- Target that tells two inductive switches when a tilting conveyor is at the top or bottom of its travel.
- Datum: the outer face of the conveyor's side wall. The flag is fixed there by two M6 screws, one above the other, 24 mm apart.
- The switches are upright bars, 14 mm wide, fixed on a post. Their middle line is 50 mm out from the datum, and their faces lie about 27 mm behind the screws at either end of the travel.
- They sense steel reliably up to 6.5 mm away. The flag must never touch them.
- It moves on an arc, and the wall's position varies by a few millimetres, so the gap must be adjustable.
- Load: its own weight only; it may be knocked.
- 150 a year.

An L of folded steel is enough: one leg on the wall, the other reaching out in front of the switches. Steel is what the switches sense, and 4 mm of S355 stands up to a knock.

The arm reaches 63 mm from the wall. The switches end at 57 mm, so their full width is covered with 6 mm to spare. The flag is 42 mm high, which gives each switch a broad target and leaves room for the screws.

The foot is 35 mm long. Its two holes are slots, 13 x 6.6 mm, lying along the direction of the gap. The flag can therefore slide about 3 mm either way before the screws are tightened, and a fitter sets the gap with a feeler.

It is laser-cut with its slots, folded once and powder-coated.

The model, in FreeCAD:

```python
"""Tilt flag."""

import math
import FreeCAD as App
import Part
from FreeCAD import Vector

FLAG = (63, 35, 42, 4)
FLAG_SCREWS = 24
FLAG_SLOT = 13
CLEAR = {3: 3.4, 4: 4.5, 5: 5.5, 6: 6.6, 8: 9, 10: 11, 12: 13.5}


def bent(reach, foot, thick, radius, z):
    """The section of a sheet folded once, with this radius inside the bend."""
    outer = radius + thick
    diagonal = math.sqrt(0.5)
    a = Vector(0, -foot, z)
    b = Vector(0, -outer, z)
    b_mid = Vector(outer * (1 - diagonal), -outer * (1 - diagonal), z)
    c = Vector(outer, 0, z)
    d = Vector(reach, 0, z)
    e = Vector(reach, -thick, z)
    f = Vector(outer, -thick, z)
    f_mid = Vector(outer - radius * diagonal, -outer + radius * diagonal, z)
    g = Vector(thick, -outer, z)
    h = Vector(thick, -foot, z)
    curves = [
        Part.LineSegment(a, b),
        Part.Arc(b, b_mid, c),
        Part.LineSegment(c, d),
        Part.LineSegment(d, e),
        Part.LineSegment(e, f),
        Part.Arc(f, f_mid, g),
        Part.LineSegment(g, h),
        Part.LineSegment(h, a),
    ]
    return Part.Face(Part.Wire([curve.toShape() for curve in curves]))


def slot(y, z, length, width, depth):
    """A slot along Y, centred at (y, z) and cut along +X."""
    r = width / 2
    s = length / 2 - r
    a, b = Vector(0, y - s, z - r), Vector(0, y + s, z - r)
    c, d = Vector(0, y + s, z + r), Vector(0, y - s, z + r)
    curves = [
        Part.LineSegment(a, b),
        Part.Arc(b, Vector(0, y + s + r, z), c),
        Part.LineSegment(c, d),
        Part.Arc(d, Vector(0, y - s - r, z), a),
    ]
    face = Part.Face(Part.Wire([curve.toShape() for curve in curves]))
    return face.extrude(Vector(depth, 0, 0))


reach, foot, high, t = FLAG
part = bent(reach, foot, t, t, -high / 2).extrude(Vector(0, 0, high))
for z in (-FLAG_SCREWS / 2, FLAG_SCREWS / 2):
    part = part.cut(slot(11 - foot, z, FLAG_SLOT, CLEAR[6], t))

result = part
Part.show(result)
```
